Two of these carry the needle bearings of a prosthetic knee in its cast aluminium frame, one on each side. Distances run outwards from the knee's middle plane, along the 16 mm axle.

- Frame: a boss bored through at 27 mm, its inner face at 27, its outer skin at about 41. Both bosses are bored in line, but the castings' inner faces vary by a few tenths.
- Bearing: a drawn cup, 22 mm across and 18 long, to lie from 22.4 to 40.4. It is pressed in from outside once the insert is in the frame.
- Thrust washer: 30 mm across, its outer face at 21.5. It needs 0.15 mm of play and a smooth face to run on.

Radial load is 5.5 kN on each side, reversing with every step. The two bearings must line up. 2,000 a year.

Alignment decides the process. The outside seat and the bearing bore are turned in one chucking, so they share an axis. 7075-T6 expands like the frame and is stiff enough to hold a thin drawn cup round.

The bore is 21.97 mm, a press fit for the cup in light metal. A 0.75 mm lip with a 17 mm hole stops the cup at 22.4 and clears the axle. The outside is 26.95 mm, which leaves a 2.5 mm wall and a thin film of adhesive in the frame's bore. Pressure on that seat is 5500 / (27 × 13) = 16 MPa.

A 30 mm flange on the inner side gives the washer a running face 29 mm across, at 21.65. Its shoulder is at 26.6, so 0.4 mm of adhesive lies between it and the boss. The insert can thus be bonded at the right distance whatever the casting's face does, and that sets the play.

The part in build123d (millimetres):

```python
"""Bearing insert."""

from build123d import *

HEAD_HALF = 20
AXLE_D = 16
KNEE_BOSS_X = 27
INSERT_D = 27
INSERT_FLANGE = 30
INSERT_END = 40.4
NEEDLE_D = 22
NEEDLE_X = 22.4
WASHER_T = 1.5
END_PLAY = 0.15
NEEDLE_SEAT = NEEDLE_D - 0.03  # R6, the seat of a drawn cup in light metal
INSERT_SET = 0.4  # glue behind each shoulder: both inserts are bonded on one mandrel, which lines them up and sets the end play


def outline(*corners, plane=Plane.XZ):
    """A closed sketch through corners (u, v) or (u, v, fillet radius)."""
    with BuildSketch(plane) as sketch:
        with BuildLine():
            Polyline(*(corner[:2] for corner in corners), close=True)
        make_face()
        for u, v, radius in (corner for corner in corners if len(corner) == 3):
            fillet(sketch.vertices().sort_by_distance((u, v, 0))[0], radius)
    return sketch.sketch


start, shoulder, r, flange = HEAD_HALF + WASHER_T + END_PLAY, KNEE_BOSS_X - INSERT_SET, INSERT_D / 2 - 0.025, INSERT_FLANGE / 2
with BuildPart() as part:
    revolve(outline((AXLE_D / 2 + 0.5, start), (flange - 0.5, start), (flange, start + 0.5), (flange, shoulder), (r, shoulder), (r, INSERT_END - 0.5),
                    (r - 0.5, INSERT_END), (NEEDLE_D / 2 + 0.4, INSERT_END), (NEEDLE_SEAT / 2, INSERT_END - 0.7), (NEEDLE_SEAT / 2, NEEDLE_X), (AXLE_D / 2 + 0.5, NEEDLE_X)))

result = part.part
```
